The top of an outdoor robot's hull needs a removable splash-tight cover that also carries a 10 kg payload, 300 N in a shock. From the hull's centre (right, forward) and its flat rim: the side walls, 4 mm thick, are upright with their outer faces at ±147 mm; the ends slope outward and down at 27 degrees from upright, starting at ±172.9. A hollow seal 4 mm high lies on the rim and wants 1.1 mm of squeeze. Each wall has M5 threads 7.1 mm below the rim, at −140, 0 and 140. Payload posts take M4 screws at (±131; −82, 41, 146) and (0; −82, 146). Fittings: a radio hung by M5 on 93 × 54 about (−85, −122); M12 studs at (−111, −122) and (0, −131); a 6.35 mm coaxial socket at (48, −141); sockets with 24 and 16 mm holes at (88, −142) and (128.5, −145), with M3 screws on 26 and 19 mm squares. Sixty a year.

A shallow box with skirts sheds water outside the seal, and it folds from one 2 mm sheet of 5052-H32. Six of the eight payload posts stand 12 mm from the walls' inner faces, so most of the load goes down the side skirts into the six side screws, and the thin sheet is enough.

The top's underside sits 2.9 mm above the rim, which squeezes the seal by the 1.1 mm it wants. Before that the lid rides high, so the six side holes are upright slots with 1.2 mm of travel: the screws start with the lid loose and stop it when it is pressed down.

The side skirts clear the walls by 0.3 mm. The sloped end skirts get 1.2 mm, because there the lid would otherwise land on the slope before the seal is pressed. Each corner keeps a small bend relief, outside the seal. The skirts run 11 mm down the slope at the middle of the rear, 18.5 at its corners and 32 at the front.

CAD program (FreeCAD, mm):

```python
"""Lid. x and y run from the hull's centre, z from the ground; the rim lies at z = 259.1. The end skirts close over the side skirts; a bend relief stays open at each corner, outside the gasket"""

import math
import FreeCAD as App
import Part
from FreeCAD import Vector

SHEET, BEND_R = 2, 2
HULL_W = 294
HULL_L = 410  # the front end repeats the rear's facets
KNEE_Z = 196
SLOPE = 27
SIDE_X, END_Y = HULL_W / 2, HULL_L / 2
SIN, COS, TAN = (f(math.radians(SLOPE)) for f in (math.sin, math.cos, math.tan))
LID_Z = 264
LID_PLAY, LID_END_PLAY = 0.3, 1.2  # to the walls and to the slopes, on which the lid must not land
LID_X = SIDE_X + LID_PLAY + SHEET
LID_Y = END_Y - (LID_Z - KNEE_Z) * TAN + (LID_END_PLAY + SHEET) / COS
SKIRT_MID, SKIRT, SKIRT_DEEP = 11, 18.5, 32  # down the slope from the lid's top
SKIRT_STEP_X, SKIRT_STEP_Y = (95, 100), (-48, -42)
LID_SCREW_Y, LID_SCREW_Z = (-140, 0, 140), 252
LID_SLOT = 1.2  # the screws start while the lid lies loose on its seal, and stop it when it is pressed down
POSTS = [(x, y) for x in (-131, 131) for y in (-82, 41, 146)] + [(0, -82), (0, 146)]
VENT_AT, PUCK_AT, SMA_AT = (-111, -122), (0, -131), (48, -141)
CHARGE_AT, CHARGE_SCREWS, CHARGE_HOLE = (88, -142), 26, 24
DATA_AT, DATA_SCREWS, DATA_HOLE = (128.5, -145), 19, 16
RADIO_AT, RADIO_PITCH = (-85, -122), (93, 54)
CLEAR = {3: 3.4, 4: 4.5, 5: 5.5}
CLINCH = {3: (4.2, 6.3, 1.5), 4: (5.4, 7.9, 2), 5: (6.4, 8.7, 2)}  # shank, body, height


def grid(at, pitch):
    """The corners of a rectangular hole pattern, or its two ends if one pitch is 0."""
    return sorted({(at[0] + i * pitch[0] / 2, at[1] + j * pitch[1] / 2) for i in (-1, 1) for j in (-1, 1)})


CHARGE_HOLES, DATA_HOLES = grid(CHARGE_AT, (CHARGE_SCREWS,) * 2), grid(DATA_AT, (DATA_SCREWS,) * 2)
RADIO_HOLES = grid(RADIO_AT, RADIO_PITCH)


def prism(points, along, radii={}):
    """Polygon extruded along a vector; radii rounds corners, by their index."""
    edges, ends = [], []
    for i, p in enumerate(points):
        start = end = p
        if i in radii:
            r = radii[i]
            u = (points[i - 1] - p).normalize()
            v = (points[(i + 1) % len(points)] - p).normalize()
            half_angle = u.getAngle(v) / 2
            start = p + u * (r / math.tan(half_angle))
            end = p + v * (r / math.tan(half_angle))
            middle = p + (u + v).normalize() * (r / math.sin(half_angle) - r)
            edges.append(Part.Arc(start, middle, end).toShape())
        ends.append((start, end))
    for (_, a), (b, _) in zip(ends, ends[1:] + ends[:1]):
        edges.append(Part.LineSegment(a, b).toShape())
    return Part.Face(Part.Wire(Part.sortEdges(edges)[0])).extrude(along)


def strip(outside, along):
    """Bent sheet whose outside runs anticlockwise through the points, seen against the extrusion."""
    normal = Vector(along).normalize()
    inward = [normal.cross(b - a).normalize() for a, b in zip(outside, outside[1:])]
    inside = [p + (a + b) * (SHEET / (1 + a.dot(b))) for p, a, b in zip(outside, inward[:1] + inward, inward + inward[-1:])]
    n = len(outside)
    radii = {}
    for i in range(1, n - 1):
        radii[i] = BEND_R + SHEET
        radii[n + i] = BEND_R
    return prism(outside + inside[::-1], along, radii)


outer, relief = BEND_R + SHEET, 1
setback = outer * math.tan(math.radians(90 - SLOPE) / 2)
flat_x, flat_y, seam = LID_X - outer - relief, LID_Y - setback - relief, 0.5


def down(end, length, inward=0):
    return end * (LID_Y + length * SIN - inward * COS), LID_Z - length * COS - inward * SIN


ends = [down(1, SKIRT_MID), down(1, 0), down(-1, 0), down(-1, SKIRT_MID)]
parts = [strip([Vector(-flat_x, y, z) for y, z in ends], Vector(2 * flat_x, 0, 0))]
leg = LID_Z - 2 * outer
sides = [(LID_X, leg), (LID_X, LID_Z), (-LID_X, LID_Z), (-LID_X, leg)]
parts.append(strip([Vector(x, flat_y, z) for x, z in sides], Vector(0, -2 * flat_y, 0)))

# Rear skirt, stepped down at both corners; front skirt, deep all along
top, (step_in, step_out) = setback + relief, SKIRT_STEP_X
half = [(LID_X, top), (LID_X, SKIRT), (step_out, SKIRT), (step_in, SKIRT_MID)]
for end, points in ((-1, [(-x, length) for x, length in half] + half[::-1]),
                    (1, [(-LID_X, top), (-LID_X, SKIRT_DEEP), (LID_X, SKIRT_DEEP), (LID_X, top)])):
    steps = {i: 2 for i, (x, _) in enumerate(points) if abs(x) <= step_out}
    parts.append(prism([Vector(x, *down(end, length)) for x, length in points],
                       Vector(0, -end * COS, -SIN) * SHEET, steps))

# Side skirts, which step down toward the front
inward = SHEET + seam
root = (outer + relief - inward * SIN) / COS
low, deep = down(-1, SKIRT, inward), down(1, SKIRT_DEEP, inward)
profile = [down(-1, root, inward), low, (SKIRT_STEP_Y[0], low[1]), (SKIRT_STEP_Y[1], deep[1]), deep, down(1, root, inward)]
for x in (-LID_X, LID_X - SHEET):
    parts.append(prism([Vector(x, y, z) for y, z in profile], Vector(SHEET, 0, 0)))

lid = parts[0].multiFuse(parts[1:]).removeSplitter()

cutters = []
r, x = CLEAR[5] / 2, -LID_X - 1
z_low, z_high = LID_SCREW_Z - LID_SLOT, LID_SCREW_Z
for y in LID_SCREW_Y:
    slot = Part.Wire([
        Part.Arc(Vector(x, y + r, z_high), Vector(x, y, z_high + r), Vector(x, y - r, z_high)).toShape(),
        Part.LineSegment(Vector(x, y - r, z_high), Vector(x, y - r, z_low)).toShape(),
        Part.Arc(Vector(x, y - r, z_low), Vector(x, y, z_low - r), Vector(x, y + r, z_low)).toShape(),
        Part.LineSegment(Vector(x, y + r, z_low), Vector(x, y + r, z_high)).toShape(),
    ])
    cutters.append(Part.Face(slot).extrude(Vector(-2 * x, 0, 0)))

for places, d in ((POSTS, CLEAR[4]), (RADIO_HOLES, CLEAR[5]), (CHARGE_HOLES + DATA_HOLES, CLINCH[3][0]),
                  ([VENT_AT, PUCK_AT], 12.2), ([SMA_AT], 6.5), ([CHARGE_AT], CHARGE_HOLE), ([DATA_AT], DATA_HOLE)):
    for x, y in places:
        cutters.append(Part.makeCylinder(d / 2, 3 * SHEET, Vector(x, y, LID_Z - 2 * SHEET)))

result = lid.cut(cutters).removeSplitter()
Part.show(result)
```
